An indexing head stops its spindle with a sprung plunger, and this part guides that plunger in the cast-iron housing. All distances run outward from the spindle's axis, along the plunger.

The housing has a 26 mm bore that ends at a shoulder at 97 mm, with a 20 mm opening nearer the axis. The cap's inner end is at 153 mm. The plunger is 17.995 mm in diameter and 63 mm long; its tip is at 82 mm when seated and draws back 8 mm. It meets the notch at about 85 mm, where sideways play may be 0.004 mm at most.

A pinion 19 mm across drives a rack in the plunger's side. Its axis is parallel to the spindle's, at 124 mm, and passes 16.5 mm from the plunger's axis. The housing's bore for it is 20 mm.

If the operator forgets the spindle clamp, the cut can push the tip sideways with 100 N m / 85 mm = 1.2 kN. Oil is present, and some coolant. We need 600 a year.

Play at the notch becomes angular error, so the guide must be long and close. At 49 mm it holds 48 mm of the seated plunger. With 0.005 mm of play, the point that meets the notch, 12 mm beyond its end, moves 0.0025 + 0.005 × 12 / 48 = 0.004 mm each way.

I turn it from 20MnCr5 and case-harden it, because the plunger slides here at every index and may be pushed sideways. The outside is ground 0.025 mm larger than the housing's bore and pressed down to the shoulder, with a 1.5 mm lead at the front end. Pressing closes the bore slightly, so it is honed to its own plunger afterwards.

A 20 mm cross cut, 27 mm from the inner end, continues the housing's bore and lets the pinion reach the rack. It opens about 13 mm of the bore on one side, leaving some 20 mm of full guide in front and 13 mm behind.

Once the sleeve is in, the window can't be turned. A slot 4 mm wide in the outer end takes the press mandrel's key and keeps it in line.

CAD program (CadQuery, mm):

```python
"""Sleeve. Z runs outward along the plunger from the sleeve's inner end, which sits 97 mm from the spindle's axis.
SHAFT_AT is measured from the spindle's axis, with outward negative."""

import cadquery as cq

EDGE = 0.5
TIGHT = 0.025 / 2  # press fits, on the radius
PLUNGER_R = 9
SLEEVE_R = 13
SLEEVE_AT = 97
SLEEVE_L = 49
SLEEVE_SLOT = (4, 2)
INDEX_TEETH = 17
SHAFT_R = 10
SHAFT_AT = (-124, 1 - PLUNGER_R - INDEX_TEETH / 2)


def bore(r, z0, z1):
    return [(r + EDGE, z0), (r, z0 + EDGE), (r, z1 - EDGE), (r + EDGE, z1)]


SLEEVE = [
    (SLEEVE_R - EDGE, 0),
    (SLEEVE_R + TIGHT, 1.5),
    (SLEEVE_R + TIGHT, SLEEVE_L - EDGE),
    (SLEEVE_R + TIGHT - EDGE, SLEEVE_L),
]
SLEEVE_WINDOW = (-SHAFT_AT[1], 0, -SHAFT_AT[0] - SLEEVE_AT)

sleeve = (
    cq.Workplane("XZ")
    .polyline(SLEEVE + bore(PLUNGER_R, 0, SLEEVE_L)[::-1])
    .close()
    .revolve(360, (0, 0, 0), (0, 1, 0))
)

window = cq.Workplane("XZ", origin=SLEEVE_WINDOW).circle(SHAFT_R).extrude(20, both=True)
sleeve = sleeve.cut(window)

# the press mandrel's key holds this slot, and so the window, in line with the index shaft
slot = cq.Workplane("XY", origin=(0, 0, SLEEVE_L)).rect(SLEEVE_SLOT[0], 40).extrude(-SLEEVE_SLOT[1])
sleeve = sleeve.cut(slot)

result = sleeve
```
